- Holds the motor controller's board inside a gripper's housing, and takes away its heat.
- Datum: centre of the board, x along the housing, y up, z from the housing's wall inwards; mm.
- Board: 102 × 35, underside at z 5, M3 holes at (±46.5, ±13). Its power transistors heat an area of 26 × 20 round (30, 3).
- Housing wall at z 0: M3 screws come through it at (13.5, 5) and (46.5, 5).
- End plates at x ±55: M3 screws at z 9, at y −10.5 in both and also y 10.5 at +x. Their holes give 0.5 of play.
- Motor: its side at z 15.5.
- Built up with its board on the bench before it goes into the housing. 2,000 a year.

A shallow channel answers all three neighbours: its back lies on the wall, and its two ends meet the end plates. It is laser-cut from 1.5 mm 5052-H32, which bends well at an inside radius of 1.5 mm and conducts heat, and both lips are bent up on the brake.

- **Size:** 110 mm over the lips, to fit between the plates, and 35 mm high like the board.
- **Lips:** 14.5 mm deep, which takes the screws at z 9 and stops 1 mm short of the motor.
- **Holes:** all are 4.2 mm, for press-in M3 nuts and standoffs, since 1.5 mm sheet is too thin for a good thread.
- **Heat:** 3.5 mm remains between sheet and board, for a soft thermal pad. At 3 W/mK and 26 × 20 mm it adds 2.2 K/W. The two wall screws sit either side of it and pull the back flat against the housing.

The part in build123d (millimetres):

```python
"""Board carrier. A shallow channel between the two plates, in the drive board's X and Y; z = 0 is its back, which gives the bridges' heat to the housing's wall."""

from build123d import *

PLATE_X = 55
DRIVE_BOARD, DRIVE_BOARD_Z = (102, 35), 57.5
DRIVE_BOARD_HOLES = [(x, y) for x in (-46.5, 46.5) for y in (-13, 13)]
TRAY_Y = 33.5
TRAY_T = 1.5
TRAY_R = 1.5
TRAY_LIP_Y = 19
TRAY_NUT_Y = 24.5
TRAY_NUTS = [(1, 47), (1, 68), (-1, 47)]  # which end, and height on the scale that has the board's centre at DRIVE_BOARD_Z
CLINCH_HOLE = 4.2
WALL_NUTS = [(13.5, 5), (46.5, 5)]
ON_BASE = (Align.CENTER, Align.CENTER, Align.MIN)


def facing_up(sketch):
    return Sketch([face if face.normal_at().Z > 0 else -face for face in sketch.faces()])


def rounded_outline(corners):
    """A sketch through corners (x, y) or (x, y, radius)."""
    with BuildSketch() as sketch:
        with BuildLine():
            Polyline(*[c[:2] for c in corners], close=True)
        make_face()
        for x, y, radius in (c for c in corners if len(c) > 2 and c[2]):
            fillet(sketch.vertices().sort_by_distance((x, y, 0))[0], radius)
    return facing_up(sketch.sketch)


def both_sides(half):
    """The corners of the right half, bottom to top, and their mirror image."""
    return [*half, *[(-c[0], *c[1:]) for c in reversed(half)]]


lip, height = TRAY_Y - TRAY_LIP_Y, DRIVE_BOARD[1]
with BuildPart() as carrier:
    inner = PLATE_X - TRAY_T
    section = both_sides([(PLATE_X, 0, TRAY_R + TRAY_T), (PLATE_X, lip), (inner, lip), (inner, TRAY_T, TRAY_R)])
    extrude(Plane.XZ * rounded_outline(section), height / 2, both=True)
    with Locations(*DRIVE_BOARD_HOLES, *WALL_NUTS):
        Cylinder(CLINCH_HOLE / 2, TRAY_T, align=ON_BASE, mode=Mode.SUBTRACT)
    with Locations(*[Pos(end * PLATE_X, z - DRIVE_BOARD_Z, TRAY_Y - TRAY_NUT_Y) * Rot(0, 90, 0) for end, z in TRAY_NUTS]):
        Cylinder(CLINCH_HOLE / 2, 2 * TRAY_T, mode=Mode.SUBTRACT)

result = carrier.part
```
